Three 4 mm lines roll in a loop between a fixed tray and a moving carriage. This part leads their upper runs along the carriage. Datum: carriage side x = 0, outward negative; its middle y = 0; its top z = 0.

- Lines lie at x = -37.5, -28 and -15.5. The loop leaves this upper run between y = -105 and -205, as the carriage travels, its lower run 70 mm below. No edge may chafe it.
- A clamp block, 44 x 10 x 6 mm, holds the lines at y = -52 with M3 screws at x = -43 and -7.
- A coupling bracket hangs at z = -8.5 from M3 screws at x = -39 and -12, y = -12.5. Its plugs must be reachable from below.
- Wires rise behind the bracket into a carriage duct with its floor at z = -10, |y| < 23.
- A lid spans |y| < 34, underside at z = -3.9, with M3 screws at x = -9 and -44, y = ±29.
- The carriage's side has M4 threads, 10 mm deep, at y = -150 and -80, z = -24.
- Room: down to z = -50.

The part has two jobs, so it has two halves. From y = -169 to -60 it is a comb 35.5 mm high with three lanes, 7, 6 and 5.5 mm wide. Behind that everything below z = -8.5 is cut away, which leaves the plugs open to a hand from below.

The lane roof is 3 mm thick, and over the last 17 mm it curves away on a 100 mm radius, so the rolling lines meet no edge of the roof. Towards the clamp it thickens to 8.5 mm, enough for M3 threads 5 mm deep.

A pocket through the rear plate lets the wires rise into the duct, and a step 3.9 mm deep takes the lid.

Two M4 screws hold the guide to the carriage. Their heads sit 39 mm deep, so short screws grip only the last 8 mm; the bores cross the lanes at z = -24, below the lines' straight run, but the loop rolls past the one at y = -150. I mill it from 6061-T6 flat bar, with lanes open at the mouth for a side cutter, and anodise it.

The lines have only 0.75 to 1.5 mm of play to each side, so square edges on the lane walls would chafe them. I therefore round the walls to 0.5 mm at the mouth, along the underside and round the bore at y = -150, all before anodising.

CAD program (build123d, mm):

```python
"""Upper guide."""

from build123d import *

HEIGHT = 86
SHEET = 1.9
BUMPER_D = 14
CAR_L = 338
CAR_W = 278
RECESS_Z = 84
LID_TAIL_W = 68
LID_Z = RECESS_Z - SHEET
LID_SCREWS = [(x, s * y) for x, y in ((-9, 61), (-121, 27), (-148, 29), (-183, 29)) for s in (-1, 1)]
POCKET_R = 7
GUIDE_W, LANES = 47, ((-37.5, 7), (-28, 6), (-15.5, 5.5))  # middle and width: motor, air, encoder
UPPER_H, ROOF_T = 35.5, 3
FLARE_R, FLARE_L = 100, 17  # the roof curves away where the loops roll out from under it
GUIDE_SCREWS = [(y, -24) for y in (-150, -80)]  # y, and z from the top
GRIP_Y, GRIP_ROOF = -52, 8.5  # seat of the upper clamp
LANE_ENDS = ((-90, ROOF_T), (GRIP_Y, GRIP_ROOF))  # y up to which the roof is so thick
LANE_END_R, JUNCTION_Y, JUNCTION_W, JUNCTION_L = 50, 10, 41, 26
LANE_EDGE_R = 0.5  # on the lane walls, where the loops roll past
ANGLE_Y = -2
ANGLE_SCREWS = [(x, -10.5) for x in (-39, -12)]
SHELF_L = 16
CLAMP_X = -25
CLAMP_PITCH = 36

class Holes:
    """Mouths, direction, drill and its depth, thread and its depth, counterbore and reamer (diameter, depth), countersink."""
    def __init__(self, name, at, along, d, depth, tap=0, thread=0, cbore=None, ream=None, sink=0):
        self.name, self.at, self.along, self.d, self.depth = name, at, along, d, depth
        self.tap, self.thread, self.cbore, self.ream, self.sink = tap, thread, cbore, ream, sink

PITCH = {3: 0.5, 4: 0.7, 5: 0.8, 6: 1, BUMPER_D: 1}
CLEAR = {3: 3.4, 4: 4.5, 5: 5.5, 6: 6.6}
UP = (0, 0, 1)
DOWN = (0, 0, -1)
RIGHT = (1, 0, 0)
SIDES = (-1, 1)
HANGS = (Align.CENTER, Align.CENTER, Align.MAX)


def tapped(name, at, along, m, thread, depth=None):
    return Holes(name, at, along, round(m - PITCH[m], 1), depth or thread + 3 * PITCH[m], m, thread)


UPPER_BORES = Holes("guide screws", [(-GUIDE_W, y, z) for y, z in GUIDE_SCREWS], RIGHT, CLEAR[4], GUIDE_W, cbore=(8, GUIDE_W - 8))
UPPER_HOLES = [
    UPPER_BORES, tapped("lid screws", [(x + CAR_W / 2, y, LID_Z - HEIGHT) for x, y in LID_SCREWS[4:]], DOWN, 3, 6),
    tapped("coupling bracket", [(x, ANGLE_Y + y, LID_Z - HEIGHT) for x, y in ANGLE_SCREWS], DOWN, 3, 6),
    tapped("clamp screws", [(CLAMP_X + s * CLAMP_PITCH / 2, GRIP_Y, -GRIP_ROOF) for s in SIDES], UP, 3, 5)]


def mouths(holes, sunk=0):
    """A place in each hole, so far under its mouth, with z pointing out."""
    way = Vector(holes.along)
    return [Plane(Vector(p) + way * sunk, z_dir=-way).location for p in holes.at]


def drill(table):
    """Cuts a table of holes into the part that is being built."""
    for holes in table:
        with Locations(mouths(holes)):
            for d, depth in ((holes.d, holes.depth), (holes.tap, holes.thread), holes.cbore or (0, 0), holes.ream or (0, 0)):
                if d:
                    Cylinder(d / 2, depth, align=HANGS, mode=Mode.SUBTRACT)
            if holes.sink:
                Cone(0, holes.sink / 2, holes.sink / 2, align=HANGS, mode=Mode.SUBTRACT)


with BuildPart() as guide:
    with Locations((0, -CAR_L / 2)):
        Box(GUIDE_W, (CAR_L + LID_TAIL_W) / 2, UPPER_H, align=(Align.MAX, Align.MIN, Align.MAX))
    Box(2 * GUIDE_W, LID_TAIL_W, HEIGHT - LID_Z, align=HANGS, mode=Mode.SUBTRACT)
    with BuildSketch(), Locations((0, JUNCTION_Y)):
        RectangleRounded(2 * JUNCTION_W, JUNCTION_L, POCKET_R)
    extrude(amount=-GRIP_ROOF, mode=Mode.SUBTRACT)
    for x, width in LANES:
        with BuildSketch(Plane.YZ.offset(x)):
            with Locations([(y - CAR_L / 2, -roof - LANE_END_R) for y, roof in LANE_ENDS]):
                SlotCenterToCenter(CAR_L, 2 * LANE_END_R)
            with Locations((-CAR_L / 2, -ROOF_T)):
                Rectangle(2 * FLARE_L, 2 * ROOF_T)
                with Locations((FLARE_L, FLARE_R)):
                    Circle(FLARE_R, mode=Mode.SUBTRACT)
        extrude(amount=width / 2, both=True, mode=Mode.SUBTRACT)
    with Locations((0, GRIP_Y - SHELF_L / 2, -GRIP_ROOF)):
        Box(GUIDE_W, CAR_L, UPPER_H, align=(Align.MAX, Align.MIN, Align.MAX), mode=Mode.SUBTRACT)
    drill(UPPER_HOLES)
    # The lane walls' edges at the mouth, along the underside and round the front bore; not the guide's outer edges or the screw's seat
    rims = [edge for edge in guide.edges().filter_by(GeomType.CIRCLE) if abs(edge.center().Y - GUIDE_SCREWS[0][0]) < 5]
    walls = [*guide.edges().filter_by(Axis.Z).group_by(Axis.Y)[0], *guide.edges().filter_by(Axis.Y).group_by(Axis.Z)[0], *rims]
    fillet([edge for edge in walls if 1 - GUIDE_W < edge.center().X < -9], LANE_EDGE_R)

result = guide.part
```
